- Rear wall of a small hollow motor, between its case and its brake. Datum: the case's rear face, measured backward.
- Case: 62 mm outside, 50.05 mm bore, four M3 threads on a 56 mm circle.
- Bearing with a 37 mm outer ring, 7 mm wide, at 0.5 to 7.5 mm. It must be held both ways against about 36 N of gear thrust. A wave washer at the motor's front bearing also presses it backward with 50 N.
- Shaft: 24 mm behind the bearing, with a retaining ring 28.6 mm outside at 7.5 to 8.6 mm, fitted from behind.
- Brake: 62 mm across, starts at 9 mm and shares the four screws. Its disc, 42 mm outside, is pressed against this part to hold 0.32 N m.
- Motor leads pass in a strip 8.4 x 2 mm, centred 27 mm from the axis. They end in a socket 9 mm wide and 7.8 mm deep toward the axis, centred there too, over which this part is slid.
- The brake runs dry.
- Quantity: 1,500 a year.

One piece has to locate a bearing and serve as a brake face, so I turn it from C45 steel; aluminium would score under the linings.

It is a 62 mm disc, 9 mm thick, with a 2 mm spigot of 49.98 mm that centres it in the case. The bearing's seat is bored from the case side and stops 1.5 mm short of the back. The lip left there has a 33 mm hole and stops the ring one way. A groove of 38 mm, 1.1 mm wide, takes a retaining ring that stops it the other way.

The same lip widens the brake's face inward. The disc's linings bear on a ring from 33 to 42 mm, flat and without holes, as the four screws sit outside it on 56 mm.

A notch 14 mm wide, cut through from the rim to 23 mm from the axis, clears the leads and lets their socket through, with 0.1 mm to spare at its floor. The part is blackened without oil, and the drawing's finish note says so: the oil that normally follows would make the brake slip below its 0.32 N m. Without oil the blackening hardly keeps rust off, so the parts are packed with desiccant until the motor is built. The brake's face is wiped with a solvent cloth before the disc goes on; a bath would wash the grease out of the bearing, which is already in.

The model, in CadQuery:

```python
"""Small end shield.

z points forward, into the case, whose rear face is at z = -31; the brake's face is at z = -40.
Finish note for the drawing: blackened without oil, as the brake runs dry.
"""

import cadquery as cq

CLEAR = {3: 3.4}
EDGE = 0.3  # chamfer of a turned edge or a milled one that a hand meets
PILOT = 2
SMALL = dict(stator=50, stack=8, case=62, bearing=(25, 37, 7))
MOTOR = dict(stack=-16, winding=4, shield=9, lip=1.5, notch=14)
SNAP_RING = dict(groove=1.1, depth=0.5)

m = SMALL
case_end = MOTOR["stack"] - m["stack"] - MOTOR["winding"] - 1 - PILOT
back = case_end - MOTOR["shield"]
rear_seat = back + MOTOR["lip"]  # the shoulder of the fixed bearing in the end shield

# The rear bearing takes the gear's thrust both ways: each of its rings lies between a shoulder and a retaining ring.
shield = (
    cq.Workplane("XY", origin=(0, 0, back))
    .circle(m["case"] / 2)
    .extrude(MOTOR["shield"])
    .faces(">Z")
    .workplane()
    .circle((m["stator"] - 0.02) / 2)
    .extrude(PILOT)
    .faces(">Z")
    .workplane()
    .cboreHole(m["bearing"][1] - 4, m["bearing"][1] + 0.01, case_end + PILOT - rear_seat)
)

# every outer corner chamfered
shield = shield.faces(">Z").edges().chamfer(EDGE)
shield = shield.edges(cq.selectors.RadiusNthSelector(0)).chamfer(EDGE)
shield = shield.edges(cq.selectors.RadiusNthSelector(-1)).chamfer(EDGE)

shield_groove = (
    cq.Workplane("XY", origin=(0, 0, rear_seat + m["bearing"][2]))
    .circle(m["bearing"][1] / 2 + SNAP_RING["depth"])
    .extrude(SNAP_RING["groove"])
)

lead_notch = (
    cq.Workplane("XY", origin=(0, m["stator"] / 2 + 8, back))
    .rect(MOTOR["notch"], 20)
    .extrude(MOTOR["shield"] + PILOT + 0.5)
    .edges("|Z")
    .fillet(2.5)
)

case_screws = (
    cq.Workplane("XY", origin=(0, 0, back))
    .polarArray((m["case"] + m["stator"]) / 4, 45, 360, 4)
    .circle(CLEAR[3] / 2)
    .extrude(MOTOR["shield"] + 0.5)
)

result = shield.cut(shield_groove).cut(lead_notch).cut(case_screws)
```
